In a plastics extruder, a geared motor turns the screw through one pair of spur gears. This gear sits on the motor's shaft.

- Shaft: 25 mm with an 8 mm key. It points down from the motor's face and is 75 mm long.
- Mating gear: 52 teeth, module 2.5, 20°, no profile shift, at 125 mm centres. Its teeth lie between 45 and 75 mm below the motor's face.
- Room: a 130 mm bore round the teeth, and an 80 mm bore above them.
- Torque: 115 Nm at 110 rpm, with peaks of 220 Nm.
- The gear must not creep along the shaft, and fitting it must not load the motor's bearings.
- Oil bath, continuous duty, 50 a year.

At 125 mm centres the partner leaves 2 × 125 / 2.5 − 52 = 48 teeth. The tips are then 125 mm across, with 2.5 mm of room all round.

The teeth are 30 mm wide. The peak force of 220 / 0.060 = 3.7 kN bends them with about 3,700 / (30 × 2.5 × 0.4) = 120 MPa. Case-hardened 16MnCr5 carries that easily, and its hard flanks suit continuous running.

A 48 mm hub rises 15 mm above the teeth, through the narrower bore, and lengthens the grip on the shaft to 45 mm. The bore is ground 0.03 mm under size and has a keyway. Heated by 160 K it opens by 25 × 11.5e-6 × 160 = 0.046 mm, so the gear slides on without force and then grips. The blank is turned and hobbed before hardening.

The part in FreeCAD (millimetres):

```python
"""Drive gear. z points up along the shaft to the motor, whose face lies at z = 55."""

import math
import FreeCAD as App
import Part
from FreeCAD import Vector

GRIP = 0.03  # interference of each bearing ring and keyed hub


def polar(radius, angle, z):
    return Vector(radius * math.cos(math.radians(angle)), radius * math.sin(math.radians(angle)), z)


shaft_d = 25
width, depth = 8, 3.3  # DIN 6885: width, depth in the hub
hub_d, end = 48, 25
edge = 0.4

# Involute spur teeth of 20 degrees from z0 to z1, one tooth on +x.
module, teeth, z0, z1 = 2.5, 48, -20, 10
radius = module * teeth / 2
tip_d = module * (teeth + 2)
backlash = 0.05 * module

pressure = math.radians(20)
base, top = radius * math.cos(pressure), tip_d / 2
root = tip_d / 2 - 2.25 * module
thickness = module * math.pi / 2 - backlash


def half(r):
    """Half the angle that a tooth spans at radius r."""
    roll = math.acos(base / r)
    return math.degrees(thickness / 2 / radius + math.tan(pressure) - pressure - math.tan(roll) + roll)


radii = [root + (top - root) * share for share in (0, 0.4, 1)]
step, edges = 360 / teeth, []
for k in range(teeth):
    rising = [polar(r, k * step - half(r), z0) for r in radii]
    falling = [polar(r, k * step + half(r), z0) for r in reversed(radii)]
    edges.append(Part.Arc(*rising).toShape())
    edges.append(Part.LineSegment(rising[-1], falling[0]).toShape())
    edges.append(Part.Arc(*falling).toShape())
    edges.append(Part.LineSegment(falling[-1], polar(root, (k + 1) * step - half(root), z0)).toShape())
gear = Part.Face(Part.Wire(edges)).extrude(Vector(0, 0, z1 - z0))

# Hub and bore
hub = Part.makeCylinder(hub_d / 2, end - z1, Vector(0, 0, z1))
bore = Part.makeCylinder((shaft_d - GRIP) / 2, end - z0, Vector(0, 0, z0))
blank = gear.fuse(hub).cut(bore).removeSplitter()

# Chamfers at both ends of the bore and on the end of the hub
rims = [e for e in blank.Edges if len(e.Vertexes) == 1 and abs(e.CenterOfMass.z - z1) > 1]
blank = blank.makeChamfer(edge, rims)

keyway = Part.makeBox(shaft_d / 2 + depth, width, end - z0, Vector(0, -width / 2, z0))

result = blank.cut(keyway)
Part.show(result)
```
